A wheel hub has an opening of 72 mm in its outer face, through which one sees the end of the bearing, and this part closes it against water, mud and flying stones while it turns with the wheel. The face is flat and 140 mm across, with a groove for an 88 x 2 O-ring and six blind M5 holes, tapped 7.5 mm deep, on a 120 mm circle. Measured from that face, the bearing and the end of the fixed 60 mm nose inside it both lie 2 mm deep. Neither may be touched, because the nose stands still. It comes off with hand tools, and 800 are needed a year.

Nothing loads the cap except stones and the squeeze of its O-ring, so a 4 mm disc of 6061 is enough. It covers the full 140 mm of the face, which puts the six screws outside the O-ring; water that creeps along a thread still doesn't get in, because the tapped holes are blind. The holes are 5.5 mm.

A low rim on the back, 71.9 mm across, drops into the 72 mm opening and centres the cap. It is 1.5 mm high, so it ends 0.5 mm short of the bearing.

Inside the rim the back is turned away to 66 mm, level with the hub's face. This leaves 2 mm between the turning cap and the fixed nose. The blank is laser-cut from plate and turned on both faces, which gives the O-ring a smooth, flat seat. The outer edge has a 1 mm chamfer.

CAD program (CadQuery, mm):

```python
"""Hub cap. z runs outward along the wheel's axis, and the hub's face lies at z = 126."""

import cadquery as cq

CLEAR = {3: 3.4, 4: 4.5, 5: 5.5, 6: 6.6, 8: 9, 10: 11, 12: 13.5}  # ISO 273, medium
SLIP = 0.05  # play of a spigot or a bonded seat
NOSE_BEARING = (60, 78, 10)
END_SHIM, SHOULDER_BORE = (60, 66, 0.9), 72  # a shim ring inside the hub, whose outside is also the bore of the cap's rim; the opening in the hub's face
CARRIER_TOP = 113
NOSE_BEARING_Z = CARRIER_TOP + 1
NOSE_TOP = NOSE_BEARING_Z + NOSE_BEARING[2]
CAP_D, CAP_Z, CAP_T, CAP_PCD, CAP_SCREWS = 140, 126, 4, 120, 6
CAP_FOOT = NOSE_TOP + 0.5
CAP_TOP = CAP_Z + CAP_T
RIM_R = SHOULDER_BORE / 2 - SLIP
RIM_CHAMFER, CAP_CHAMFER = 0.3, 1

cap = (
    cq.Workplane("XZ")
    .polyline([
        (0, CAP_Z),
        (END_SHIM[1] / 2, CAP_Z),
        (END_SHIM[1] / 2, CAP_FOOT),
        (RIM_R - RIM_CHAMFER, CAP_FOOT),
        (RIM_R, CAP_FOOT + RIM_CHAMFER),
        (RIM_R, CAP_Z),
        (CAP_D / 2, CAP_Z),
        (CAP_D / 2, CAP_TOP - CAP_CHAMFER),
        (CAP_D / 2 - CAP_CHAMFER, CAP_TOP),
        (0, CAP_TOP),
    ])
    .close()
    .revolve(360, (0, 0), (0, 1))
    .copyWorkplane(cq.Workplane("XY", origin=(0, 0, CAP_TOP)))
    .polarArray(CAP_PCD / 2, 30, 360, CAP_SCREWS)
    .hole(CLEAR[5])
)

result = cap
```
